When a refilled soap bottle is plugged into its pump, this piece makes the joint tight round the 6 mm tip of the bottle's valve. It stays in the pump, in a pocket 5.2 mm deep, 9.6 mm wide just above its groove and 9.8 mm at its open top, whose wall has this groove 0.22 mm deep between 0.6 and 1.2 mm above the floor. The tip comes down from above and stops 0.7 mm above the floor, with a chamfer over its last 0.8 mm; it must pull out again at each refill without bringing the seal along. The joint sees up to 2.5 bar in a hard press and 0.8 bar of suction, always wet with soap. Yearly quantity: 180,000.

Users plug the bottle in by hand, so the seal must be soft and forgiving: compression-moulded silicone, with a single rounded bead that touches the tip.

The bead is 5.4 mm across inside, so the 6 mm tip squeezes it by 0.3 mm all round. It sits 3.7 mm above the floor, well up on the tip's straight part and clear of the chamfer. Elsewhere the hole is 7.8 mm wide, which keeps friction low and leaves room for the rubber to move.

Outside, the body is 9.9 mm, which is 0.3 mm over the pocket's width just above the groove and 0.1 mm over it at the top. That alone is a light squeeze, but at the bead's height the tip presses 2.25 mm of rubber into about 1.85 mm against the pocket's wall, and so seals the outside too. A wider foot, 1.2 mm high, locks in the pocket's groove and holds the grommet down when the tip is drawn out. The height is 5 mm, just under the pocket's depth, so nothing stands up in the way of the valve above.

The model, in CadQuery:

```python
"""Grommet. Its bead seals on the tip of the bottle's valve, and its foot locks in the pocket's groove"""

import cadquery as cq

PLAY = 0.2
BARB = 0.22
GROMMET_D = 9.6
GROMMET_H = 5
GROMMET_FOOT = 1.2
TIP_D = 6

outer, inner, bead_z = GROMMET_D / 2 + 0.15, TIP_D / 2 + 0.9, GROMMET_H - 1.3
grommet = (
    cq.Workplane("XZ")
    .moveTo(inner, GROMMET_H)
    .threePointArc((TIP_D / 2 - 0.3, bead_z), (inner, 2 * bead_z - GROMMET_H))
    .lineTo(inner, 0)
    .lineTo(outer - PLAY, 0)
    .lineTo(outer + BARB, 0.6)
    .lineTo(outer + BARB, GROMMET_FOOT)
    .lineTo(outer, GROMMET_FOOT)
    .lineTo(outer, GROMMET_H)
    .close()
    .revolve(360, (0, 0, 0), (0, 1, 0))
)

result = grommet
```
